- Shields a propeller under the stern of a pool robot from hands, hoses and the ground, without choking its flow in either direction.
- Datum: propeller axis, and the motor pod's mouth, with distances measured aft.
- Propeller: 60 mm across, blades between 9 and 19 mm aft, the end of its screw at 26 mm.
- The pod's screw heads end 4.9 mm aft.
- The hull floor is flat, 47.5 mm above the axis. It has holes for 3.5 mm thread-forming screws 25 mm aft and 24 mm to each side, driven from below.
- Ground: 38 mm below the axis. Floats: 37.6 mm to the outer side at their nearest edge. They carry the robot when it tips.
- Chlorinated water, sun. 40,000 a year.

Flow runs both ways, so I wrap the propeller in a short tunnel that lets water through at both ends. It runs from 1 to 32 mm aft, which covers the blades and the screw, and its front end reaches round the pod's cap.

Bare ends wouldn't keep hands out: a finger would meet the blades 8 mm behind the front edge or 13 mm inside the rear one. So both ends need level bars, with gaps of 4 mm at most.

The front bars are moulded in one with the tunnel, 1.6 mm thick with gaps of 3.8 mm. They run from 1 to 7.5 mm aft, which leaves 1.5 mm to the blades. Their depth is what lets them be ASA: a bar 1.5 mm square and 66 mm long would bend 2 mm, into the blades, under little more than 1 N; these, held at both ends, give about 0.2 mm under 10 N. Sideways the same push would move one over 3 mm and open the gap, so two uprights tie them together, and between those they give about 0.1 mm. The pod's cap is 33 mm across, with an ear above and below; behind it only the last 2 mm of the bars remain, round a 16 mm hole for the propeller's hub. The longest arm beside an ear, 28 mm, gives 1 mm at most under 10 N, still clear of the blades.

The rear bars have to be a grille of their own, because the propeller goes in after the guard. I ask its designer for an ASA moulding, 70 mm wide, 82 mm high and 8 mm deep, that lies against the tunnel's rear end, with the same bars and uprights. Two tongues on it, 7 mm wide and 10.5 mm long, shut the screwdriver's notches. Two ST2.9 x 9.5 screws hold it from behind, through seats 2.5 mm thick, in bosses that the guard has 31.6 mm to each side and 24.3 mm above the axis. The guard alone doesn't keep hands out at the rear, so no robot may run without this grille.

The bars leave about two thirds of the way open at each end, so the thrust has to be measured with them, in both directions.

The bore is 66 mm, 3 mm clear of the blade tips. Below the axis it is round, and above it the sides run straight up to a flat roof that lies on the hull floor. The wall is 2.5 mm at the front and thins aft with the draft. That puts the outside 35.5 mm from the axis, 2.5 mm off the ground and about 2 mm from the float's nearest edge.

Two screws go up through the roof. They sit inside the tunnel, so the lower wall has two notches, open aft, that let the screwdriver reach them. The tunnel's front end covers the way from below to one of the stern cap's screws, 2 mm aft and 29 mm outboard, so that cap goes on before the guard, and comes off only after the grille, the propeller and the guard. It is moulded in ASA, and one shape serves both sides.

CAD program (FreeCAD, mm):

```python
"""Stern guard.

x points forward and z up from the ground. The pod's mouth is at x = -198, the propeller's axis at y = 0, z = 38."""

import math
import FreeCAD as App
import Part
from FreeCAD import Vector

WALL, DRAFT, RIB_DRAFT = 2.5, 1, 0.6
BIG, SMALL = 3.5, 2.9  # thread-forming screws ST3.5 and ST2.9
CLEAR = {BIG: 4.2, SMALL: 3.5}
PILOT = {BIG: 2.8, SMALL: 2.3}
BOSS = {BIG: 7.4, SMALL: 6.4}
WELD_Z = 83
FLOAT_DECK = WELD_Z + WALL
POD_Z = 38
PROP_D = 60
GUARD_X, GUARD_GAP, GUARD_SCREW = (-230, -199), 3, (-223, 24)
GUARD_BAR, GUARD_BAR_END, GUARD_UPRIGHT_Y = (1.6, 5.4), -205.5, 11  # the front bars' thickness and pitch, the x of their rear edge, and their uprights
POD_ROOM, POD_ROOM_END, HUB_ROOM = (35, 5.2, 23.4), -203.5, 16  # room for the pod's cap (diameter) and its ears (half width, reach), and for the propeller's hub
GRILLE_SCREW = (31.6, 62.3)  # y, z: the rear grille, a piece of its own, is screwed on here after the propeller


def tan(degrees):
    return math.tan(math.radians(degrees))


def across(half):
    """The whole front-view outline from its port half."""
    return [*half, *((-c[0], *c[1:]) for c in reversed(half))]


def oblong(u0, u1, v0, v1, r=0):
    return [(u0, v0, r), (u1, v0, r), (u1, v1, r), (u0, v1, r)]


def bends(corners):
    """Each corner with its ways in and out, its turn, and its radius, cut down to what its sides have room for."""
    spots = [Vector(c[0], c[1], 0) for c in corners]
    sides = [b - a for a, b in zip(spots, spots[1:] + spots[:1])]
    ways = [s * (1 / s.Length) for s in sides]
    turns = [math.atan2(sides[k - 1].cross(s).z, sides[k - 1].dot(s)) for k, s in enumerate(sides)]
    radii = [c[2] if len(c) > 2 else 0 for c in corners]
    reach = [r * math.tan(abs(t) / 2) for r, t in zip(radii, turns)]
    room = [min(1, 0.96 * s.Length / (reach[k] + reach[(k + 1) % len(sides)] + 1e-9)) for k, s in enumerate(sides)]
    return [(p, ways[k - 1], ways[k], turns[k], radii[k] * min(room[k - 1], room[k])) for k, p in enumerate(spots)]


def inset(corners, by):
    """The outline moved inward (outward if negative)."""
    rows = bends(corners)
    by *= math.copysign(1, sum(row[3] for row in rows))
    moved = [p + Vector(-(a + b).y, (a + b).x, 0) * (by / (1 + a.dot(b))) for p, a, b, _, _ in rows]
    return [(q.x, q.y, r and max(r - by * math.copysign(1, turn), 0.3)) for q, (_, _, _, turn, r) in zip(moved, rows)]


def outline(corners, level, axis="z"):
    """The closed wire at that level along the axis."""
    def spot(p):
        return Vector(level, p.x, p.y) if axis == "x" else Vector(p.x, p.y, level)

    rows = []
    for p, a, b, turn, r in bends(corners):
        t = r * math.tan(abs(turn) / 2)
        middle = p + (b - a).normalize() * (r / math.cos(turn / 2) - r) if t else None
        rows.append((p - a * t, middle, p + b * t))
    edges = []
    for (start, middle, end), after in zip(rows, rows[1:] + rows[:1]):
        if middle is not None:
            edges.append(Part.Arc(spot(start), spot(middle), spot(end)).toShape())
        edges.append(Part.LineSegment(spot(end), spot(after[0])).toShape())
    return Part.Wire(edges)


def prism(corners, start, end, draft=0, axis="z"):
    """The outline at start, drawn along the axis to end; its sides lean in by the draft."""
    if draft:
        far = inset(corners, abs(end - start) * tan(draft))
        return Part.makeLoft([outline(corners, start, axis), outline(far, end, axis)], True, True)
    way = Vector(end - start, 0, 0) if axis == "x" else Vector(0, 0, end - start)
    return Part.Face(outline(corners, start, axis)).extrude(way)


def rod(start, end, d, draft=0):
    """A round post, d across at start, that narrows by the draft."""
    base = Vector(*start)
    way = Vector(*end) - base
    if draft:
        return Part.makeCone(d / 2, d / 2 - way.Length * tan(draft), way.Length, base, way)
    return Part.makeCylinder(d / 2, way.Length, base, way)


def starboard(shape):
    return shape.mirror(Vector(0, 0, 0), Vector(0, 1, 0))


def twice(*shapes):
    return [copy for shape in shapes for copy in (shape, starboard(shape))]


GUARD_ROOF = FLOAT_DECK - WALL - 0.3

r, (rear, front), (x, y) = PROP_D / 2 + GUARD_GAP, GUARD_X, GUARD_SCREW
(bar_t, pitch), (cap_d, ear_y, ear_z), (screw_y, screw_z) = GUARD_BAR, POD_ROOM, GRILLE_SCREW
bore = across([(r, POD_Z - r, r - 2), (r, GUARD_ROOF, 2)])
levels = [POD_Z + (k + 0.5) * pitch for k in range(-6, 8)]
bars = [*(oblong(-r - 5, r + 5, z - bar_t / 2, z + bar_t / 2) for z in levels),
        *(oblong(s * GUARD_UPRIGHT_Y - bar_t / 2, s * GUARD_UPRIGHT_Y + bar_t / 2, 0, 90) for s in (1, -1))]

guard = prism(across([(r + WALL, POD_Z - r - WALL, r), (r + WALL, 95)]), front, rear, DRAFT, "x")
guard = guard.common(Part.makeBox(50, 100, FLOAT_DECK + 5, Vector(-240, -50, -5)))
guard = guard.cut(prism(bore, front, rear, -RIB_DRAFT, "x"))

# bars that keep fingers out at the front, with a ring round the hub; they are cut back behind the pod's cap
inside = prism(inset(bore, -1), rear, front + 1, axis="x")
guard = guard.fuse([prism(bar, front, GUARD_BAR_END, RIB_DRAFT, "x").common(inside) for bar in bars]).removeSplitter()
guard = guard.fuse(rod((front, 0, POD_Z), (GUARD_BAR_END, 0, POD_Z), HUB_ROOM + 6)).removeSplitter()
guard = guard.cut([rod((front + 1, 0, POD_Z), (POD_ROOM_END, 0, POD_Z), cap_d, RIB_DRAFT),
                   prism(oblong(-ear_y, ear_y, POD_Z - ear_z, POD_Z + ear_z), front + 1, POD_ROOM_END, RIB_DRAFT, "x"),
                   rod((front + 1, 0, POD_Z), (GUARD_BAR_END - 1, 0, POD_Z), HUB_ROOM)]).removeSplitter()

# bosses for the rear grille
guard = guard.fuse(twice(rod((rear, screw_y, screw_z), (front, screw_y, screw_z), BOSS[SMALL], -RIB_DRAFT))).removeSplitter()
guard = guard.cut(twice(rod((rear, screw_y, screw_z), (rear + 8, screw_y, screw_z), PILOT[SMALL], RIB_DRAFT - 0.1)))
guard = guard.cut(twice(rod((x, y, 78), (x, y, 90), CLEAR[BIG]),
                        prism([(rear - 1, y - 4), (x + 4, y - 3.7, 3.5), (x + 4, y + 3.7, 3.5), (rear - 1, y + 4)], 0, POD_Z)))

result = guard.removeSplitter()
Part.show(result)
```
